First segment of a motorised thumb; it carries the thumb's own drive. 200 a year.

Datum: the pivot; x toward the tip, y away from the palm.
- Pivot: a 3 mm pin through a carrier 12 mm wide, which lies inside the segment. Flexion: 14° open to 26° closed, where the segment lands on the carrier's shoulder, a flat that then lies at y 4.2, from x 7 on.
- Drive line at y 10.5. Bearing stack, 10 mm across, from x 8 to 14; gearmotor nose M11 × 0.5 from 14 to 17; motor, 12 mm across, on to 47.4.
- The screw pushes a nut held in the carrier's fork. The nut moves from x 0.6 to −7.3 and has a 2.5 mm stub, 1.9 mm long, at each end. The fork's side force mustn't bend the screw.
- Tip: hinges on two M2 headless screws at x 44.7, y 10.5; its pocket is 16.6 mm wide.
- A flat link passes between pivot and tip below y 4.2.
- The motor's 1.5 mm lead must be tied down.
- Thrust: 174 N, at the motor's limit. A soft sleeve covers it all.

The segment is a frame round a motor with little room to spare, so it is milled from 7075-T6: thin walls, fine threads and pressed pins in one piece.

Two 2 mm cheeks stand 12.2 mm apart, with 0.1 mm of play on each side of the carrier. At 16.2 mm overall they fit the tip's pocket. A solid housing joins them from x 7 to 17. It holds the bearing's seat and the M11 × 0.5 thread, which takes the 174 N thrust from the motor's nose. Above and below that thread the wall is only 0.8 mm; at the sides it is 2.6 mm.

At 26° the fork pushes the nut sideways with 174 × tan 26° = 85 N. A 2.55 mm slot in each cheek takes the nut's stubs and this force. The slots open at the heel, so the nut can go in.

Below y 4.2 the space between the cheeks is free for the link. The outer edges are bevelled by 3 mm under the sleeve, and a 2.5 mm hole takes the lead's tie.

The model, in CadQuery:

```python
"""Thumb segment. Two cheeks joined by the drive's housing"""

import math
import cadquery as cq

PRESS = 0.02  # a dowel's hole is reamed this much under size
RUN = 0.05  # play of the bearing in its seat, and of the nut's stubs in their slots
SIDE = 0.1  # play at each side of a fork
LEAD_IN = 0.3
M2 = 2
BEARING_D = 10
BEARING_W = 4
THRUST_WASHER_T = 0.5
END_PLAY = 0.3
SCREW_COLLAR_L = 1.2
STACK_L = BEARING_W + SCREW_COLLAR_L + THRUST_WASHER_T + END_PLAY  # between the housing's shoulder and the gearmotor's nose
GUIDE_D = 4.1
NOSE_D = 11
NOSE_PITCH = 0.5
NOSE_L = 3
MOTOR_FACE, SEAT_L = STACK_L + NOSE_L, STACK_L - 2 * NOSE_PITCH  # behind the shoulder
HINGE_D = 3
THUMB_OPEN = 14
THUMB_AXIS = 10.5
THUMB_SHOULDER = 8
THUMB_BLOCK = 7
CARRIER_W, CHEEK_T, CHEEK_R, PIVOT_BOSS_R = 12, 2, 3, 4
BARREL_X = -2
TRUNNION_D = 2.5
HEEL = (-8.3, 13.2)
HOUSING_Y, CHEEK_BEVEL = (4.2, 16.8), 3
THUMB_HINGE = (44.7, 10.5)
TIE_AT = (25, 7)
TIE_HOLE = 2.5


def block(xs, ys, zs):
    size = [abs(b - a) for a, b in (xs, ys, zs)]
    return cq.Workplane("XY").box(*size, centered=False).translate((min(xs), min(ys), min(zs)))


def barrel_x(flexion):
    """Where the thumb's nut stands on its screw."""
    lean = math.radians(flexion)
    return BARREL_X / math.cos(lean) - THUMB_AXIS * math.tan(lean)


THUMB_DRIVE = cq.Plane(origin=(THUMB_SHOULDER, THUMB_AXIS, 0), xDir=(-1, 0, 0), normal=(0, 0, 1))


def drive_bore(wall):
    """The bore for screw, bearing and gearmotor, with the shoulder at x = 0 and a lead-in to the seat"""
    core = NOSE_D - NOSE_PITCH
    profile = [(wall + 1, 0), (wall + 1, GUIDE_D), (0, GUIDE_D), (0, BEARING_D + RUN), (0.15 - SEAT_L, BEARING_D + RUN), (-SEAT_L, core),
               (-STACK_L, core), (-STACK_L, NOSE_D), (-MOTOR_FACE - 1, NOSE_D), (-MOTOR_FACE - 1, 0)]
    return (
        cq.Workplane(THUMB_DRIVE)
        .polyline([(x, d / 2) for x, d in profile]).close()
        .revolve(360, (0, 0, 0), (1, 0, 0))
    )


def cheeks(half):
    """The side view, drawn out so far to each side."""
    (low, high), housing_end = HOUSING_Y, THUMB_SHOULDER + MOTOR_FACE
    outline = [(-PIVOT_BOSS_R, -PIVOT_BOSS_R), (3, -PIVOT_BOSS_R), (housing_end + 4, low), (THUMB_HINGE[0] + CHEEK_R, THUMB_AXIS - CHEEK_R - 1),
               (THUMB_HINGE[0] + CHEEK_R, THUMB_AXIS + CHEEK_R - 0.5), (housing_end + 7, THUMB_AXIS + CHEEK_R), (housing_end + 1, high),
               (THUMB_BLOCK - 1, high), HEEL, (HEEL[0], 4)]
    heel = cq.Vector(*HEEL, 0)
    return (
        cq.Workplane("XY").workplane(offset=-half)
        .polyline(outline).close().extrude(2 * half)
        .edges("|Z").filter(lambda e: (e.Center() - heel).Length > 1).fillet(2.5)
        .edges("|Z").edges(cq.selectors.NearestToPointSelector((*HEEL, 0))).fillet(1)
    )


def nut_guide():
    """The slot in each cheek that takes the fork's side force off the screw; it is open at the heel."""
    return (
        cq.Workplane("XY")
        .center(barrel_x(-THUMB_OPEN) + 0.5 - 6, THUMB_AXIS)
        .slot2D(12 + TRUNNION_D + RUN, TRUNNION_D + RUN)
        .extrude(CARRIER_W, both=True)
    )


(low, high), gap, housing_end = HOUSING_Y, CARRIER_W / 2 + SIDE, THUMB_SHOULDER + MOTOR_FACE
half = gap + CHEEK_T
segment = (
    cheeks(half)
    .cut(block((-20, THUMB_BLOCK), (-10, 20), (-gap, gap)))
    .cut(nut_guide())
    .cut(block((housing_end, 60), (-10, 20), (-gap, gap)))
    .cut(block((0, 60), (-10, low), (-gap, gap)))
)
for side in (-1, 1):  # bevels under the gaiter
    edge = [(high + 1, side * (half - CHEEK_BEVEL - 1)), (high + 1, side * (half + 1)), (high - CHEEK_BEVEL - 1, side * (half + 1))]
    segment = segment.cut(cq.Workplane("YZ").polyline(edge).close().extrude(60, both=True))
segment = segment.cut(drive_bore(THUMB_SHOULDER - THUMB_BLOCK))

# the pivot pin's hole, with a lead-in at each mouth
pin_d = HINGE_D - PRESS
for mouth in ("<Z", ">Z"):
    segment = segment.faces(mouth).workplane(origin=(0, 0, 0)).cskHole(pin_d, pin_d + 2 * LEAD_IN, 90, depth=half)

# the tip's M2 screws, and the tie's hole in one cheek
segment = (
    segment.faces(">Z").workplane(origin=(0, 0, 0))
    .pushPoints([THUMB_HINGE]).hole(M2)
    .pushPoints([TIE_AT]).hole(TIE_HOLE, half)
)

result = segment
```
